Students practise butt welds on two steel coupons, each 60 x 200 x 2 mm, laid edge to edge; this part holds the pair in a repeatable place on a welding bed. The bed has two reamed 16.02 mm holes, 254 mm apart in both directions, and the seam runs midway between them. Ground pins of 15.92 mm drop through from above. Two strap clamps, 70 mm long with an M8 x 18 screw in the middle, press on the coupons, one each side. Each strap is 10 mm high at the screw, and its heel stands beside the coupon. The seam's underside must stay free. One person lifts it in and out. It gets spatter and heat. Yearly need: 60.

The pins stand at opposite corners of a 254 mm square, so a plate of 300 x 300 mm just surrounds them. At 10 mm thick it weighs about 7 kg, an easy lift, and gives the clamp screws 8 mm of thread. It is laser-cut S235, then drilled, reamed and tapped.

The pin holes are reamed to 16.02 mm like the bed's. With 0.1 mm of play in each hole, over 359 mm between pins, the plate can turn by 0.2 / 359 = 0.56 mrad. That is under 0.06 mm at the seam's ends, and the whole plate can shift by 0.1 mm. The plate has no stops for the coupons, so they are lined up by hand and the taught path is checked before each weld.

A slot 12 mm wide and 220 mm long lies under the seam, to keep the root from welding itself to the plate. It runs 10 mm past the coupons at each end: with a slot 20 mm shorter than the coupons, the last 10 mm of the seam at each end would lie on solid steel, and the root could weld to the plate there. Each coupon still rests on a strip 54 mm wide beside it. The M8 holes are 72 mm from the seam, so each strap's toe lands on its coupon. The finish is blackened, since paint would burn.

The part in OpenSCAD (millimetres):

```openscad
// Fixture plate.

$fn = 96;

BED_PITCH = 50.8;
FIXTURE = [300, 300, 10];
COUPON = [60, 200, 2];
FIXTURE_PINS = [for (s = [-1, 1]) [s * 2.5 * BED_PITCH, s * 2.5 * BED_PITCH]];
PIN_HOLE = 16.02;
STRAP_X = 72;
STRAP_SPOTS = [for (s = [-1, 1]) [s * STRAP_X, 0]];

// A centred rectangle, its corners rounded by r.
module rounded(size, r) {
    offset(r = r) offset(delta = -r) square(size, center = true);
}

module holes(d, spots) {
    for (spot = spots) translate(spot) circle(d = d);
}

linear_extrude(FIXTURE[2])
    difference() {
        rounded([FIXTURE[0], FIXTURE[1]], 10);
        rounded([12, COUPON[1] + 20], 5);  // the root's backing gap, 10 past the coupons at each end
        holes(PIN_HOLE, FIXTURE_PINS);
        holes(8, STRAP_SPOTS);
    }
```
